In the nose of a tractor a cooler pack stands on top of the front hitch's frame. We need the piece it stands on, which must also brace that frame. Measure forward from the frame's back plate and sideways from the centre line.

- Two upright plates, 30 thick and 780 apart inside, run forward below it with level top edges.
- The back plate meets it over the middle 500 mm.
- Cooler pack: 120 kg, bolted down from above by four M12 at 175 and 390, ±300.
- Hood: two tapped feet, M10, at 449, ±365, each 50 long, bolted from below.
- A bundle of cables passes at 80, 285 to the left, and needs a 70 mm grommet hole.
- The hitch load puts 89 kN m into the frame, whose floor lies 270 mm below.
- Ten a year; outdoors.

One flat plate can be both table and brace: S355, 12 mm thick, laser cut, welded to the two uprights and the back plate.

As a brace it works in tension. 89 kN m over 270 mm is 330 kN; if the plate took all of it through the 500 mm weld at the back, it would see 55 MPa.

As a table it hardly bends. The pack's bolts are 90 mm from the uprights, so even at five times its weight the stress is about 23 MPa.

Twelve millimetres also gives the M12 bolts one diameter of thread, so no nuts are needed underneath. The hood's bolts pass through 11 mm holes, 25 mm inside the uprights, where a spanner reaches them.

The plate is 840 mm wide, to lie across both uprights, and 485 mm long, which ends it 11 mm past the hood's feet.

The part in CadQuery (millimetres):

```python
"""Shelf. It carries the coolers, and ties the side plates' tops to the back plate.

x runs forward from the tractor's rear axle, so the back plate's front face is x = 3900; y runs to the left, and the underside is z = 0.
"""

import cadquery as cq

CLEAR = {3: 3.4, 4: 4.5, 5: 5.5, 6: 6.6, 8: 9, 10: 11, 12: 13.5, 16: 17.5, 20: 22, 24: 25}
PLATE = 30
NOSE_X = 3840
HITCH_Y = 390  # inner face of the front hitch's side plates
COOLER_X = 4100
SHELF_T = 12
SHELF_END = 4385
SHELF_WAY = (3980, 285)
COOLER_BOLTS = [(COOLER_X + x, y) for x in (-25, 190) for y in (-300, 300)]
HOOD_HALF = 521
BODY_HALF = 640
HOOP_T = 6
HOOP_FOOT = (50, 60, 12)
HOOD_HOOPS = (2160, 3345, 3465, 4318)
MIDDLE_WAY = 70


def foot_bolts(x):
    """Where the two feet of the hood's rib at x are bolted down; on this plate they lie ahead of the rib."""
    ahead, y = {HOOD_HOOPS[0]: (False, HOOD_HALF - 38), HOOD_HOOPS[3]: (True, HITCH_Y - 25)}.get(x, (True, BODY_HALF - 40))
    return [(x + HOOP_T + HOOP_FOOT[0] / 2 if ahead else x - HOOP_FOOT[0] / 2, way * y) for way in (-1, 1)]


back = NOSE_X + 2 * PLATE

result = (
    cq.Workplane("XY")
    .moveTo((back + SHELF_END) / 2, 0)
    .rect(SHELF_END - back, 2 * (HITCH_Y + PLATE))
    .pushPoints(COOLER_BOLTS)
    .circle(12 / 2)
    .pushPoints([SHELF_WAY])
    .circle(MIDDLE_WAY / 2)
    .pushPoints(foot_bolts(HOOD_HOOPS[3]))
    .circle(CLEAR[10] / 2)
    .extrude(SHELF_T)
)
```
